One plunger per pump holds the tilting plate at full stroke, pushed by outlet pressure and a coil spring. Measure from the cover face, along the plunger's axis.

- It slides in a fixed tube with a 17 mm bore, open at 107 mm. Oil at 350 bar fills the tube behind it and must be held by the fit alone.
- The plate pushes on its outer end through a hardened crown of 20 mm radius and 24 mm width. The contact moves between 153 and 122 mm and wanders 5.3 mm to either side of the axis.
- Friction at that contact adds up to 0.84 kN sideways.
- The spring, 28 mm inside and 39 mm outside, surrounds the tube and pushes on the plunger with 420 to 1,050 N.
- Clean mineral oil; 2,000 a year.

Line contact under 9 kN gives about 0.8 GPa, so the end face must be hard and its core tough. I turn the plunger from 16MnCr5, case-harden it 1.2 mm deep to 60 HRC and grind it to 16.98 mm, which leaves 0.02 mm in the bore as the only seal.

It is 120 mm long. At full stroke 74 mm still sit in the tube, which matters because the push is off-centre. At the tube's mouth the bending is 8.4 kN × 5.3 mm + 0.84 kN × 46 mm = 83 Nm, or 172 MPa, with 35 MPa of compression on top from the oil; the spring bears on the head, so it adds to the bending but not to the compression.

The head is 38 mm across, enough for the wandering contact and for the spring behind it. A 27 mm spigot centres the spring. A 1.5 mm fillet joins spigot and shank.

CAD program (FreeCAD, mm):

```python
"""Bias piston. A plunger in a fixed tube: its spring and the outlet pressure hold the tilting plate at full stroke.
z = 0 is the end face that the plate pushes on; z rises toward the cover face, which is 153 mm away at full stroke."""

import FreeCAD as App
import Part
from FreeCAD import Vector

PLAY = 0.04  # usual running fit, on the diameter; this plunger takes half of it
BIAS_D = 17
BIAS_FILLET = 1.5
BIAS_HEAD_D, BIAS_HEAD_T, BIAS_SPIGOT_D, BIAS_SPIGOT_Z, BIAS_L = 38, 8, 27, 12, 120
BIAS_R = (BIAS_D - PLAY / 2) / 2


def rod_edge(shape, z):
    """The rod's circular edge at height z."""
    return [e for e in shape.Edges
            if isinstance(e.Curve, Part.Circle)
            and abs(e.Curve.Radius - BIAS_R) < 1e-4
            and abs(e.Curve.Center.z - z) < 1e-4]


head = Part.makeCylinder(BIAS_HEAD_D / 2, BIAS_HEAD_T)
spigot = Part.makeCylinder(BIAS_SPIGOT_D / 2, BIAS_SPIGOT_Z - BIAS_HEAD_T, Vector(0, 0, BIAS_HEAD_T))
rod = Part.makeCylinder(BIAS_R, BIAS_L - BIAS_SPIGOT_Z, Vector(0, 0, BIAS_SPIGOT_Z))

piston = head.fuse([spigot, rod]).removeSplitter()
piston = piston.makeFillet(BIAS_FILLET, rod_edge(piston, BIAS_SPIGOT_Z))
piston = piston.makeChamfer(1, rod_edge(piston, BIAS_L))

result = piston
Part.show(result)
```
